- Carries one foot of a gantry bridge over a stage's fixed cover. Sizes are in mm from the base's underside and the carriage's centre.
- Carriage seats: 112 × 8, 55 up, ±67.5 across; M4 at 0, ±50 along, 4 mm dowels at −25.
- Cover between them: 125 wide, 58 high.
- Sealing bands, 25 to 53 up, bow out to ±72.1. Their guides hang from M3 screws at ±63 along, ±67.5 across and ±90 along, ±70 across.
- Lead duct, + side: 15.6 wide, 62 high, at +25 along.
- Foot: 175 × 125, 70 up; M6 at ±75 along, ±25 across; on one, a 6 mm pin at −35 across, 6 deep.
- Cable fittings, + side: M4 at ±37, ±94 along, 64 up, or −40, −18 along, 47 up, with a carrier arm's M4 at ±6 along, 75 across, 70 up.
- Lead clamp, + side: M3 at 12.5 and 37.5 along, 49 up.
- Loads: 160 N down; 3.3 kN along in an emergency stop.
- End caps: 102 from the centre at full stop.
- 120 a year.

A bridge foot has to stand on a carriage that runs beneath a cover, so this part is a portal. It is milled from 6061-T6 and anodised.

The top is 10 mm thick and clears the cover by 2 mm. It spans 127 mm between its seats. With the whole 160 N in the middle it sags 160 × 127³ / (48 × 69,000 × 200 × 10³ / 12) = 0.006 mm. The length of 200 mm leaves 2 mm to the caps at full stop. That gap can crush a finger, so the machine may run only inside a guard.

Skirts 5.5 mm thick reach down to 24.5 mm and hide the bands' full height. Their inner faces, at ±77 mm, leave the bows almost 5 mm. A notch in the + side lets the saddle lift off over the lead duct.

The foot's M6 screws use four of 17 threads on a staggered 25 mm grid. The 6 mm pin holes are blind and 7 mm deep, so no pin can drop onto the cover.

The part in build123d (millimetres):

```python
"""Base saddle."""

from functools import cache
from build123d import *

CUTTER_R, TIGHT_R = 3.5, 2.6  # inside corners of milled pockets, and where room is short
DOWEL_FIT = 0.02  # a dowel's hole is reamed so much under its size in one piece, and over it in the other
BASE_W = 125
SIDE = BASE_W / 2
SADDLE_L, SADDLE_W, SADDLE_TOP, SADDLE_T = 200, 165, 70, 10
SKIRT_Y, SKIRT_Z = 77, 24.5
GRID = 25  # table holes M6 at 25
TABLE_HOLES = [(i * GRID, j * GRID) for i in range(-3, 4) for j in range(-2, 3) if (i + j) % 2 == 0]
DOWEL_Y, DOWEL_HOLE = 35, 6 + DOWEL_FIT
DOWEL_DEPTH = 7
SIDE_HOLE_X, SIDE_HOLE_Z, SIDE_HOLE_DEPTH = (15, 37, 59, 81), 64, 9
RISER_SCREW_X, RISER_Y, RISER_SCREW_SEAT = (-50, 0, 50), 67.5, 61
RISER_T = 8
RISER_TOP = 55
RISER_DOWEL_X = -25
CHANNEL_X = 25
CHANNEL_W = 16
CHANNEL_Z = 35
DUCT_PLAY = 0.2
DUCT_BEND, DUCT_LANE = 7, 4  # the leads' inner radius, and the room beside each wall
DUCT_DIP = (58.7, CHANNEL_Z + DUCT_LANE + DUCT_BEND)
DUCT_CREST = (DUCT_DIP[0] + 2 * DUCT_BEND + DUCT_LANE, 51)  # centre of the leads' bend over the sealing band, across and up
DUCT_TOP = DUCT_CREST[1] + DUCT_BEND + DUCT_LANE
LEAD_CLAMP_Z = (45, 53)
LEAD_CLAMP_PITCH, LEAD_CLAMP_SCREW_Z = 25, sum(LEAD_CLAMP_Z) / 2
PORT_Z = 42
RAMP_SCREW, SHOE_SCREW = (63, 67.5), (90, 70)
LEFT_END_Y = 75
ARM_Y = 75
ARM_SCREW_X = 6
POD_SCREW_X, POD_SCREW_Z = 11, 17
RIGHT_POD_X = -29
FLAT_L = 19
HANGER_X = LEFT_END_Y - FLAT_L / 2
HANGER_PITCH = 2 * (HANGER_X - SIDE_HOLE_X[1])
PITCH = {2.5: 0.45, 3: 0.5, 4: 0.7, 5: 0.8, 6: 1, 10: 1, 12: 1, 17: 1}
CLEAR = {2.5: 2.7, 3: 3.4, 4: 4.5, 5: 5.5, 6: 6.6}
COUNTERBORE = {3: 6.5, 4: 8, 5: 10, 6: 11}
BOTH = (-1, 1)
PY = (0, 1, 0)
UP = (0, 0, 1)
DOWN = (0, 0, -1)


def span(size, middle=0):
    return middle - size / 2, middle + size / 2


def paired(values):
    return sorted(s * v for v in values for s in BOTH)


def facing(way, points):
    """Places at the points, with their z along way."""
    return [Location(Plane(p, z_dir=way)) for p in points]


def pad(plane, u, v, w, radius, mode=Mode.ADD):
    """A rectangle u by v with round corners on the plane, extruded from w[0] to w[1]."""
    with BuildSketch(plane.offset(w[0])) as outline:
        with Locations((sum(u) / 2, sum(v) / 2)):
            RectangleRounded(u[1] - u[0], v[1] - v[0], radius)
    extrude(outline.sketch, amount=w[1] - w[0], dir=plane.z_dir, mode=mode)


def pocket(plane, u, v, w, radius=CUTTER_R):
    pad(plane, u, v, w, radius, Mode.SUBTRACT)


def profile(plane, corners, w, mode=Mode.ADD):
    """An outline of (u, v) or (u, v, radius) corners on the plane, extruded from w[0] to w[1]."""
    with BuildSketch(plane.offset(w[0])) as outline:
        Polygon(*[c[:2] for c in corners], align=None)
        for u, v, radius in (c for c in corners if len(c) == 3):
            fillet(outline.vertices().sort_by_distance((u, v, 0))[0], radius)
    extrude(outline.sketch, amount=w[1] - w[0], dir=plane.z_dir, mode=mode)


def symmetric(half):
    return [*half, *[(-c[0], *c[1:]) for c in reversed(half)]]


@cache
def turned(*outline):
    """A solid of (radius, z) corners about z."""
    with BuildPart() as part:
        with BuildSketch(Plane.XZ):
            Polygon((0, outline[0][1]), *[c for c in outline if c[0]], (0, outline[-1][1]), align=None)
        revolve(axis=Axis.Z)
    return part.part


def bore(face, points, *outline, mode=Mode.SUBTRACT):
    shape = turned(*outline)
    with Locations(*facing(face, points)):
        add(shape, mode=mode)


def drill(face, points, d, depth, blind=False):
    """Holes in the face that looks along `face`; a blind one ends in the drill's point."""
    bore(face, points, (d / 2, 0), (d / 2, -depth), (0, -depth - 0.3 * d * blind))


def tap(face, points, d, depth):
    """Blind threads, drilled three pitches deeper."""
    core, drilled = (d - PITCH[d]) / 2, depth + 3 * PITCH[d]
    bore(face, points, (d / 2, 0), (d / 2, -depth), (core, -depth), (core, -drilled), (0, -drilled - 0.6 * core))


def counterbore(face, points, d, sink, depth):
    bore(face, points, (COUNTERBORE[d] / 2, 0), (COUNTERBORE[d] / 2, -sink), (CLEAR[d] / 2, -sink), (CLEAR[d] / 2, -depth))


RISER_SCREWS = [(x, s * RISER_Y) for s in BOTH for x in RISER_SCREW_X]
CORNERS = [(e, s) for s in BOTH for e in BOTH]
sealed = True

edge, under, inner = SADDLE_W / 2, SADDLE_TOP - SADDLE_T, RISER_Y - RISER_T / 2
with BuildPart() as part:
    profile(Plane.YZ, symmetric([(inner, under), (inner, RISER_TOP), (SKIRT_Y, RISER_TOP), (SKIRT_Y, SKIRT_Z),
                                 (edge, SKIRT_Z), (edge, SADDLE_TOP)]), span(SADDLE_L))
    drill(UP, [(*p, SADDLE_TOP) for p in TABLE_HOLES], 6, SADDLE_T)
    drill(UP, [(0, s * DOWEL_Y, SADDLE_TOP) for s in BOTH], DOWEL_HOLE, DOWEL_DEPTH, blind=True)
    tap(UP, [(e * 3 * GRID, s * 3 * GRID, SADDLE_TOP) for e, s in CORNERS], 5, 8)
    counterbore(UP, [(*p, SADDLE_TOP) for p in RISER_SCREWS], 4, SADDLE_TOP - RISER_SCREW_SEAT, SADDLE_TOP - RISER_TOP)
    tap(PY, [(x, edge, SIDE_HOLE_Z) for x in paired(SIDE_HOLE_X)], 4, SIDE_HOLE_DEPTH)
    drill(DOWN, [(RISER_DOWEL_X, s * RISER_Y, RISER_TOP) for s in BOTH], 4 + DOWEL_FIT, 5.5, blind=True)
    guides = (RAMP_SCREW, SHOE_SCREW) if sealed else (SHOE_SCREW,)
    tap(DOWN, [(e * x, s * y, RISER_TOP) for e, s in CORNERS for x, y in guides], 3, 7)
    if sealed:  # it lifts off the leads' duct; threads for lead clamp, connector blocks and carrier arm
        pocket(Plane.XZ, span(CHANNEL_W, CHANNEL_X), (0, DUCT_TOP + DUCT_PLAY), (-edge, -SIDE), TIGHT_R)
        drill(PY, [(x, edge, LEAD_CLAMP_SCREW_Z) for x in span(LEAD_CLAMP_PITCH, CHANNEL_X)], 3, edge - SKIRT_Y)
        tap(PY, [(e * (HANGER_X + HANGER_PITCH / 2), edge, SIDE_HOLE_Z) for e in BOTH], 4, SIDE_HOLE_DEPTH)
        drill(PY, [(RIGHT_POD_X + e * POD_SCREW_X, edge, SIDE_HOLE_Z - POD_SCREW_Z) for e in BOTH], 4, edge - SKIRT_Y)
        tap(UP, [(e * ARM_SCREW_X, ARM_Y, SADDLE_TOP) for e in BOTH], 4, 9.5)
    else:  # never run here: another stage's saddle, whose leads leave through a lower notch
        pocket(Plane.XZ, span(CHANNEL_W, CHANNEL_X), (0, PORT_Z), (-edge, -SKIRT_Y))

result = part.part
```
